When the wearer of a prosthetic hand rests it on a table, the lacquered nylon edge of the palm, on the little finger's side, slides and gets scratched. Put something soft there. That edge can give a flat patch of up to 40 by 12 mm, let in by little more than a millimetre, and the part is bonded to it. It sees skin grease, dirt and -5 to 45 °C. 150 hands a year, one each.

A flat patch needs only a flat pad, so it is cut from NBR sheet and no mould is made for 150 a year. A laser follows the outline directly.

The sheet is 1.5 mm thick, so that the rubber stands at or slightly above the lacquer and touches the table first. At 36 by 10 mm it keeps within the 40 by 12 mm that the edge can give. The recess is cut to the pad's outline with 0.2 mm of play all round, 36.4 by 10.4 mm, so that the nylon stands close round the pad's edge. Both ends are full half circles of 5 mm radius: a bonded pad starts to peel at its corners, and this one has none. NBR stands the skin grease.

The model, in FreeCAD:

```python
"""Side pad."""

import FreeCAD as App
import Part
from FreeCAD import Vector

SIDE_PAD = (36, 10, 1.5)

long, high, thick = SIDE_PAD
x = (long - high) / 2
r = high / 2

outline = Part.Wire([
    Part.LineSegment(Vector(-x, -r, 0), Vector(x, -r, 0)).toShape(),
    Part.Arc(Vector(x, -r, 0), Vector(x + r, 0, 0), Vector(x, r, 0)).toShape(),
    Part.LineSegment(Vector(x, r, 0), Vector(-x, r, 0)).toShape(),
    Part.Arc(Vector(-x, r, 0), Vector(-x - r, 0, 0), Vector(-x, -r, 0)).toShape(),
])

piece = Part.Face(outline).extrude(Vector(0, 0, thick))

result = piece
Part.show(result)
```
